- Side wall of the battery tunnel under a self-driving cart's chassis deck. It also stiffens the deck, which is slit lengthwise for the battery.
- Datum: cart's middle, heights from the floor.
- Deck underside at 170 mm; tunnel floor's top at 29 mm.
- The front end plate's inner face is at x = -381; the tunnel is open at x = +385.
- The pack is 75 mm wide and needs 1 mm free on each side. The drive motors end 52 mm from the middle plane.
- Load: the cart weighs 1,940 N. At worst all of it stands midway between supports at x = -290 and +150, shared by two walls.
- Every kilogram counts against the battery's range.
- 40 a year, indoors, on floors that are mopped.

The wall is a rib that closes a box with deck and floor, so it is S235 plate, laser-cut, welded in and coated with the chassis. It measures 766 x 141 mm, exactly the space between its neighbours. At 4 mm thick its outer face lies 42.5 mm from the middle, 9.5 mm short of the motors.

Four slots of 130 x 70 mm take out 1.0 of 3.4 kg. They leave chords of 35.5 mm above and below, and posts of 46 to 50 mm between and beside them.

The worst load gives 1,940 × 0.44 / 4 = 213 N m, or 107 N m a wall. On the two chords alone that is about 9 MPa. Shear across a slot bends each chord locally and adds at most 19 MPa. S235 yields at 235, so the slots cost nothing that matters. Their round ends leave no sharp corners to start a crack.

CAD program (build123d, mm):

```python
"""Tunnel wall, drawn lying flat: x is the cart's, from its middle; y is height above the tunnel floor's top, which is 29 mm from the floor; z is the plate's thickness."""

from collections import defaultdict
from types import SimpleNamespace as Sizes
from build123d import *

CUT = Mode.SUBTRACT
CHASSIS = Sizes(x=390, y=280, corner=44, z=170, deck=5, floor=25, plate=4, tunnel=38.5, end=385,
                cable_hole=(85, 100, 28), post=25, wheel_slot=(180, 177, 228), posts=((-250, 150), (150, 205), (228, 160)))


def outline(points, plane=Plane.XY):
    """A closed sketch. A third number rounds that corner, or chamfers it if negative."""
    plain, rounds = [], defaultdict(list)
    for k, (u, v, *size) in enumerate(points):
        here = Vector(u, v)
        if size and size[0] < 0:
            plain += [here - (Vector(*points[n % len(points)][:2]) - here).normalized() * size[0] for n in (k - 1, k + 1)]
        else:
            plain.append(here)
            if size and size[0]:
                rounds[size[0]].append(here)
    if sum(a.cross(b).Z for a, b in zip(plain, plain[1:] + plain[:1])) < 0:
        plain.reverse()
    with BuildSketch(plane) as sketch:
        Polygon(*[(p.X, p.Y) for p in plain], align=None)
        for radius, spots in rounds.items():
            fillet([v for v in sketch.vertices() if any((Vector(v) - p).length < 1e-5 for p in spots)], radius)
    return sketch.sketch


def rounded(x0, x1, y0, y1, r=0):
    return [(x0, y0, r), (x1, y0, r), (x1, y1, r), (x0, y1, r)]


def slab(points, z0, z1, mode=Mode.ADD, plane=Plane.XY):
    """Extrudes an outline between two heights over a plane."""
    extrude(outline(points, plane.offset(z0)), z1 - z0, dir=plane.z_dir, mode=mode)


def block(x0, x1, y0, y1, z0, z1, r=0, mode=Mode.ADD):
    slab(rounded(x0, x1, y0, y1, r), z0, z1, mode)


TUNNEL_HEIGHT = CHASSIS.z - CHASSIS.floor - CHASSIS.plate

with BuildPart() as part:
    block(CHASSIS.plate - CHASSIS.end, CHASSIS.end, 0, TUNNEL_HEIGHT, 0, CHASSIS.plate)
    with BuildSketch(Pos(0, TUNNEL_HEIGHT / 2)):
        with GridLocations(180, 0, 4, 1):
            SlotOverall(130, 70)
    extrude(amount=CHASSIS.plate, mode=CUT)

result = part.part
```
